Up to sixteen fine wires pass through the middle of a robot joint, inside a hollow motor shaft that spins at about 3,000 rpm. I need the tube between them. It turns slowly with the joint's output and carries the output encoder ring.

Heights run from its seat in the output flange. The flange's 22 mm bore holds it from 0 to 5.4 mm. A wire guide's barbed nose, 16.5 mm across, pokes 2 mm into that end. A 22 mm shaft seal, spinning with the motor, runs on the tube from 5.9 to 9.9 mm. The motor shaft's 23 mm bore surrounds it from 10.4 to 101.4. The encoder ring, bore 20.02, sits at 102.8 to 107.8 and needs 1 mm of travel below for setting. A 20 mm ball bearing sits at 108.2 to 112.2. Another wire guide starts at 114.4. Both guides have a 14.3 mm bore. 1,500 a year.

The seal lip slides on the tube at π × 0.022 × 50 = 3.5 m/s, which would wear a groove in aluminium. So the tube is turned from C45, and the seal's track is induction hardened to about 55 HRC and ground. Blackening, with oil, slows rust.

The outside is 21.94 mm: a thin glue gap in the flange and 0.5 mm clear of the spinning shaft. The bore is 17 mm, wider than the guides' 14.3, so the wires bend over the guides and not over the tube's edges. Between the guides slack wires can still sag the 1.35 mm onto the steel, so the bore must be smooth and free of burrs. At the flange end it opens to 19.2 mm over 3 mm, to give the guide's barbs room.

From 99.1 to 101.8 mm the outside tapers down to 20.01. That is a light press for the bearing, the encoder ring still slides on it, and the taper ends low enough to leave the ring its 1 mm of travel. The wall there is 1.5 mm. The tube ends at 113.4 mm, 1 mm short of the second guide.

The taper is there for the seal. The tube is pushed through the fitted seal with this end first, and a lip at rest is about 1 mm smaller than its shaft. A plain step with a 0.3 mm chamfer would leave a flat face from 20.01 to 21.34 mm, which can catch the lip and cut it or fold it over, and then the gear's grease leaks. So the taper takes up the whole step, at about 20° to the axis, and is turned smooth, with no sharp edge at either end.

The model, in OpenSCAD:

```openscad
// Large cable tube. Its seat in the output flange lies at z = -11.4, so heights from the seat are 11.4 more than z.

$fn = 96;

BOND_PLAY = 0.06;  // off a bonded diameter
PRESS = 0.01;  // on a pressed diameter of ground steel
EDGE = 0.3;

// port and output flange
spigot_length = 13;

// size 25 hat-type strain wave unit
brim = [25, 28];

// shaft, bearings 6806 and motor
tube = [17, 22];
bearing = [30, 42, 7];
plate = 3;
flange = 3;
stator = [53, 78, 32];
spring = 1.5;
lip = 1.5;
nest = 4;  // the rear end winding reaches this far over the rear bearing

// tail bearing F6704
tail = [20, 27, 4];

BRAKE_FLANGE = 3;
BRAKE_HEIGHT = 13;
POST_LENGTH = 22;
CARRIER_THICKNESS = 2;
BOARD_THICKNESS = 1.6;

sleeve_face = brim[1] + plate;
shoulder = sleeve_face + flange;
rear_seat = shoulder + stator[2] + 1 - nest;
back = rear_seat + bearing[2] + spring + lip;
shaft_top = back + BRAKE_HEIGHT + 4;
carrier = back + BRAKE_FLANGE + POST_LENGTH;

TUBE_STOP = BOARD_THICKNESS;  // the lip in the output flange: the cable tube is seated on it, and a cable guide snaps into it
TUBE_MOUTH = [2.2, 3];  // the tube widens so much, over this length, round the guide's barb
TUBE_TAPER = 2.7;  // length of the slope down to the tail, about 20 degrees: it spreads the seal's lip as the tube is pushed through
ENCODER_WEB = 0.8;  // the top of the motor ring's, above the end of the rotor shaft
ENCODER_GAP = 0.6;
ENCODER_SETTING = 1;  // the travel under the output ring, for setting its gap

// Where the tail begins, on which the output encoder ring slides.
tube_shoulder = shaft_top + ENCODER_WEB + ENCODER_GAP - ENCODER_SETTING;

// A half section as [radius, z] points.
module cable_tube_outline() {
    bore_r = tube[0] / 2;
    r = (tube[1] - BOND_PLAY) / 2;
    tail_r = (tail[0] + PRESS) / 2;
    z0 = TUBE_STOP - spigot_length;
    z1 = carrier + CARRIER_THICKNESS + 2;

    polygon([
        [bore_r + TUBE_MOUTH[0] / 2, z0],
        [r - EDGE, z0],
        [r, z0 + EDGE],
        [r, tube_shoulder - TUBE_TAPER],
        [tail_r, tube_shoulder],
        [tail_r, z1 - EDGE],
        [tail_r - EDGE, z1],
        [bore_r + EDGE, z1],
        [bore_r, z1 - EDGE],
        [bore_r, z0 + TUBE_MOUTH[1]]
    ]);
}

rotate_extrude() cable_tube_outline();
```
